- Thumb lever that locks and frees a plane's blade clamp.
- It turns on a 2.5 mm pin, in a fork slot 5.6 mm wide that is closed 5.3 mm from the pin on the side towards the cutting edge. On the other side the fork's arms end 5.2 mm from the pin; the fork's top is 3.2 mm above the pin at the closed end and 3.6 mm near the tips.
- Shut, it presses on a flat spring leaf 6.2 mm below the pin, parallel to the blade, and the lever lies back along the blade, away from the edge.
- The clamp gives about 1,080 N/mm and holds 280 N when shut.
- Open, the distance from pin to leaf must fall to 4.7 mm or less, and the lever should rest there without flopping.
- Closing: no more than 50 N from a thumb. A thumb resting on the shut lever with 100 N must not release it.
- Handled with bare fingers; 1,500 a year.

A round lobe of 4.7 mm radius, set off from the pin, does the pressing. Its high point is 6.23 mm from the pin, so closing peaks at about 310 N and drops back to 280 N, 11 degrees later, on a flat.

That flat runs 4 mm past the pin. Its far corner is 7.4 mm from the pin, so to roll over it a thumb must lift the clamp another 1.2 mm, and 100 N cannot. A second flat, 4.5 mm from the pin, holds the lever open at 109 degrees.

Line contact under the lobe reaches about 690 MPa (310 N on 5.1 mm of width), so the lever is 42CrMo4, hardened and tempered. Investment casting gives lobe, flats and curved paddle in one piece, and only the 2.6 mm bore is reamed.

The paddle reaches 22 mm from the pin. Friction of 0.15 then asks for about 20 N to close, to be tested. Its edges are rounded for the thumb.

CAD program (FreeCAD, mm):

```python
"""Cam lever."""

import math

import FreeCAD as App
import Part
from FreeCAD import Vector

breaker_t = 2
cam_n = 8.5
cam_t = 5.1
paddle_w = 14
paddle_l = 22.2
cam_tail, cam_top, paddle_neck, paddle_edge = 5, 3.3, 5.8, 0.7
paddle_plan = [(paddle_neck, cam_t / 2), (9.7, 5), (15.2, paddle_w / 2), (paddle_l, 0)]
paddle_over = [(4.2, cam_top + 0.5), (15.2, 2.8), (paddle_l - 0.3, -1.5)]
paddle_under = [(8.7, 1.4), (15.2, 0.4), (paddle_l - 1.5, -3.1)]
cam_pin_d = 2.5
cam_knee = (4.5, -1.9)
cam_open = 109
cam_lobe_r, cam_flat = 4.7, 4  # a round lobe, which shuts 11 degrees past its high point on a flat that stops the thumb
pin_play = 0.1
leaf_t = 0.3
cam_lobe_z = breaker_t + leaf_t + cam_lobe_r - cam_n


def lobe_point(turn):
    """Point on the lobe, turned clockwise from its lowest point."""
    a = math.radians(-90 - turn)
    return (cam_lobe_r - cam_tail + cam_lobe_r * math.cos(a), cam_lobe_z + cam_lobe_r * math.sin(a))


def side(point):
    """Point of the side view, in the XZ plane."""
    return Vector(point[0], 0, point[1])


def tangent_arc(start, tangent, end):
    """Arc that leaves start along tangent and stops at end."""
    chord = end - start
    t = Vector(tangent).normalize()
    c = Vector(chord).normalize()
    middle = start + (t + c) * (chord.Length / (2 * (1 + t.dot(c))))
    return Part.Arc(start, middle, end)


def nose_arc(start, end, radius):
    """Short arc of the given radius that bulges to the right of the way from start to end."""
    chord = end - start
    sag = radius - math.sqrt(radius**2 - (chord.Length / 2) ** 2)
    out = Vector(chord.z, 0, -chord.x).normalize()
    return Part.Arc(start, (start + end) * 0.5 + out * sag, end)


def cam_casting():
    # Cast in alloy steel and hardened, as the lobe rubs under 300 N
    lobe_end = lobe_point(cam_open)
    tail_x = lobe_end[0] + (cam_top - lobe_end[1]) / math.tan(math.radians(180 - cam_open))
    tail = Vector(tail_x, 0, cam_top)
    rest = side(lobe_end)
    low = side(lobe_point(0))
    flat = Vector(cam_flat, 0, cam_lobe_z - cam_lobe_r)
    knee = side(cam_knee)
    over = [side(p) for p in paddle_over]
    under = [side(p) for p in paddle_under]
    outline = [
        Part.LineSegment(tail, rest),  # open, it rests here and frees the clamp
        Part.Arc(rest, side(lobe_point(cam_open / 2)), low),
        Part.LineSegment(low, flat),  # it lands here, past its high point
        Part.LineSegment(flat, knee),
        tangent_arc(knee, knee - flat, under[0]),
        Part.Arc(under[0], under[1], under[2]),
        nose_arc(under[2], over[2], 1.05),
        Part.Arc(over[2], over[1], over[0]),
        Part.LineSegment(over[0], tail),
    ]
    casting = Part.Face(Part.Wire([g.toShape() for g in outline])).extrude(Vector(0, paddle_w + 2, 0))
    casting.translate(Vector(0, -paddle_w / 2 - 1, 0))

    # thumb paddle
    plan = [Vector(x, y, 0) for x, y in paddle_plan]
    curve = Part.BSplineCurve()
    curve.interpolate(Points=plan, InitialTangent=Vector(1, 0.3, 0), FinalTangent=Vector(0, -1, 0))
    straight = Part.makePolygon([Vector(-cam_tail - 1, 0, 0), Vector(-cam_tail - 1, cam_t / 2, 0), plan[0]])
    half = straight.Edges + [curve.toShape()]
    other_half = [e.mirror(Vector(0, 0, 0), Vector(0, 1, 0)) for e in reversed(half)]
    face = Part.Face(Part.Wire(half + other_half))
    paddle = face.extrude(Vector(0, 0, 10)).fuse(face.extrude(Vector(0, 0, -10))).removeSplitter()

    body = casting.common(paddle)
    rim = [e for e in body.Edges if isinstance(e.Curve, Part.BSplineCurve) and e.Length > 4]
    return body.makeFillet(paddle_edge, rim)


pin_hole = Part.makeCylinder((cam_pin_d + pin_play) / 2, paddle_w, Vector(0, -paddle_w / 2, 0), Vector(0, 1, 0))
cam = cam_casting().cut(pin_hole)

result = cam
Part.show(result)
```
